Granules are poured into a drone's hopper through a screw-capped neck. The hopper is moulded in HDPE without any thread; this part adds the neck.

Datum: the hopper's flat top, on the filler's axis.
- The hopper's wall is 3 mm thick, with a 191 mm round hole.
- The cap has an M200 x 6 internal thread from 1 to 14.7 mm above the datum. Above that its bore is plain, 194 mm.
- The cap's foam gasket, 3 mm thick, must be squeezed to 2 mm when its upper face is 23 mm above the datum.
- Clear opening for pouring: at least 165 mm.
- The joint to the hopper is permanent, dust-tight and rainproof.
- Gloved hands must start the cap without crossing the thread, and close it in about two turns.
- Sunlight and fertiliser. One per aircraft, 200 a year.

A permanent, tight joint to HDPE means welding, and that means the same plastic: the ring is HDPE, in a black grade stabilised against sunlight, spin-welded into the hole. It is round all over, so it is turned from tube, and the coarse thread is cut in the same chucking.

A spigot of 190.6 mm enters the 191 mm hole and centres the ring for welding. It is 2.5 mm long, and ends flush with the inside of the wall once the weld has melted 0.5 mm. The shoulder above it is welded to the hopper's top.

The thread takes up the first 13.2 mm above the hopper, which is 2.2 turns of 6 mm pitch. Above it a plain lip, 192.6 mm across, slides inside the 194 mm crests of the cap's thread before the threads meet. That centres the cap but does not square it: 6.4 mm high, the lip measures 192.7 mm from corner to corner, and tips freely in 194 mm. A tilt of 1.7 degrees, one pitch across the cap, is enough to cross the thread, so the lip alone would not keep gloved hands from doing so. The thin first quarter turn of the thread is therefore cut away to a blunt end: a cap that is laid flat and turned back drops off that end with the threads in line. The cap's designer is asked to mould a label into its top, 70 x 25 mm: lay flat, turn back until it drops, then close. The cap then closes in 1.8 turns. Once welded, the ring's top is 21 mm up, where it squeezes the gasket to 2 mm. The weld melts 0.5 mm or so; with nothing allowed for that, the top would end 20.5 mm up and the gasket would be squeezed only to 2.5 mm. So the shoulder is drawn 0.5 mm below the hopper's top, as a plain band under the thread; a trial weld sets the exact figure. The bead that the weld squeezes out is trimmed off, for the cap ends 1 mm above the hopper.

The bore is 184 mm: well over the opening asked for, with more than 3 mm of wall left in the spigot.

CAD program (build123d, mm):

```python
"""Filler ring. The cap shuts in 1.8 turns, and the plain lip centres it before the threads meet.
The neck is turned and spin-welded into the hopper's mouth instead of moulded with it"""

import math
from build123d import *

COVER_TOP = 122
HOPPER_WALL = 3
HEAD_Z = (42, COVER_TOP)
FILLER_D = 200  # M200 x 6, drawn plain; the first quarter turn of the thread is cut away to a blunt end
FILLER_TOP = 143
FILLER_BORE = 184
FILLER_MOUTH = 191
CAP_BORE = 194
WELD_MELT = 0.5  # the shoulder is drawn so far below the hopper's top, for the spin weld to melt


def contour(*corners):
    """A face through the corners (x, y); a third number rounds that corner."""
    points, edges, ends = [Vector(c[0], c[1]) for c in corners], [], []
    for k, (corner, p) in enumerate(zip(corners, points)):
        back, on = (points[k - 1] - p).normalized(), (points[(k + 1) % len(points)] - p).normalized()
        radius, half = corner[2] if len(corner) > 2 else 0, math.radians(back.get_angle(on)) / 2
        ends.append((p + back * radius / math.tan(half), p + (back + on).normalized() * radius * (1 / math.sin(half) - 1), p + on * radius / math.tan(half)) if radius else (p, None, p))
    for (start, middle, end), (following, _, _) in zip(ends, ends[1:] + ends[:1]):
        if middle is not None:
            edges.append(Edge.make_three_point_arc(start, middle, end))
        if (following - end).length > 1e-5:
            edges.append(Edge.make_line(end, following))
    return Face(Wire(edges))


def turned(*corners, arc=360, mode=Mode.ADD):
    """Revolves the outline (radius, z) about z."""
    revolve(Plane.XZ * contour(*corners), Axis.Z if arc > 0 else -Axis.Z, abs(arc), mode=mode)


FILLER_H = FILLER_TOP - HEAD_Z[1]
FILLER_LIP = [(CAP_BORE / 2 - 1.5, FILLER_H), (CAP_BORE / 2 - 0.7, FILLER_H - 0.8), (CAP_BORE / 2 - 0.7, 14.6), (FILLER_D / 2, 13.2)]
FILLER_SPIGOT = [(FILLER_MOUTH / 2 - 0.8, -HOPPER_WALL), (FILLER_MOUTH / 2 - 0.2, 0.6 - HOPPER_WALL), (FILLER_MOUTH / 2 - 0.2, -WELD_MELT)]

with BuildPart() as filler:
    turned((FILLER_BORE / 2, -HOPPER_WALL), *FILLER_SPIGOT, (FILLER_D / 2, -WELD_MELT), *FILLER_LIP[::-1], (FILLER_BORE / 2, FILLER_H))

result = filler.part
```
